A robot's drive rod swings in a fork at each end, on a pin that has to slide in and out by hand. Datum: middle of the rod's eye, z along the pin, mm.

- Two taper roller bearings, bore 40, cones 18 wide, backs at z = ±23. A distance ring fills the gap between the cones, z = −5 to 5.
- A seal runs on a 48 mm track at z = 24 to 32.
- Fork ear, head side: bore 48 from z = 36 to 66; outer face at z = 66 with three M6 on a 62 circle.
- Other side: a loose sleeve, 40 bore, fills z = −23 to −47 and sits in the second ear from z = −36 to −46. A locknut M40×1.5, 11 wide, bears on it. A cap leaves room to z = −64.
- Load: up to 55 kN across the pin, shared by both bearings, swinging.
- 600 a year.

Each bearing carries 27.5 kN. On the head side, where the lever is longer, the middle of the ear lies 37 mm from the middle of the cone, so the 40 mm section sees at most 27.5 × 37 = 1,020 N m, or 162 MPa. That suits quenched and tempered 42CrMo4, turned from bar.

The pin enters from the head side, so its large diameters lie there. The M40×1.5 thread comes first, then a 37.5 mm relief, the bearing journal and the 48 mm track. Journal and track are ground 0.02 mm under size, to slide by hand and give the seal a smooth path. The shoulder at z = 23 is what the nut pulls the cones against. The corner at its foot has a 1 mm radius, because the load swings: the pin sees up to 27.5 × 28 = 770 N m there, or 123 MPa, and a sharp corner can treble that. The radius clears the cone's own 1.5 mm corner and keeps the peak to about 270 MPa, which this steel endures.

A 76 mm head, 8 mm thick, takes three M6 screws on the fork's face. They keep the pin from turning with the rod or the nut. The thread runs 2 mm beyond the nut and ends 4 mm short of the cap.

The model, in CadQuery:

```python
"""Drive pin."""

import cadquery as cq

G6 = 0.02  # under the hole's size, on a ground pin, sleeve or bearing ring that slides home
BORE, TRACK, NUT_WIDTH = 40, 48, 11  # taper roller bearing 30208, the diameter that its seal runs on, and its KM8 nut
DRIVE_CONES = 23
DRIVE_FORK = 66
NUT_ROOM = 19  # from a fork's face to its locknut's seat
PIN_HEAD = (76, 8)
PIN_SCREWS = 62, 3  # pitch circle, count
NUT_SPARE = 2  # thread beyond a locknut
SHOULDER_RADIUS = 1  # at the foot of the cones' shoulder; it clears the cone's own corner of 1.5
CLEARANCE = 6.6  # for M6
EDGE = 0.5

nut = NUT_ROOM - DRIVE_FORK
start = nut - NUT_WIDTH - NUT_SPARE
top = DRIVE_FORK + PIN_HEAD[1]
thread = BORE / 2
relief = (BORE - 2.5) / 2
journal = (BORE - G6) / 2
track = (TRACK - G6) / 2
head = PIN_HEAD[0] / 2

# Thread M40x1.5 and its relief, journal, seal track and head
result = (
    cq.Workplane("XZ")
    .moveTo(0, start)
    .lineTo(thread - EDGE, start)
    .lineTo(thread, start + EDGE)
    .lineTo(thread, nut + 1 - EDGE)
    .lineTo(thread - EDGE, nut + 1)
    .lineTo(relief, nut + 1)
    .lineTo(relief, nut + 5)
    .lineTo(journal - EDGE, nut + 5)
    .lineTo(journal, nut + 5 + EDGE)
    .lineTo(journal, DRIVE_CONES - SHOULDER_RADIUS)
    .tangentArcPoint((journal + SHOULDER_RADIUS, DRIVE_CONES), relative=False)
    .lineTo(track - EDGE, DRIVE_CONES)
    .lineTo(track, DRIVE_CONES + EDGE)
    .lineTo(track, DRIVE_FORK)
    .lineTo(head - EDGE, DRIVE_FORK)
    .lineTo(head, DRIVE_FORK + EDGE)
    .lineTo(head, top - EDGE)
    .lineTo(head - EDGE, top)
    .lineTo(0, top)
    .close()
    .revolve(360, (0, 0, 0), (0, 1, 0))
    .faces(">Z")
    .workplane(origin=(0, 0, top))
    .polarArray(PIN_SCREWS[0] / 2, 0, 360, PIN_SCREWS[1])
    .hole(CLEARANCE, PIN_HEAD[1])
)
```
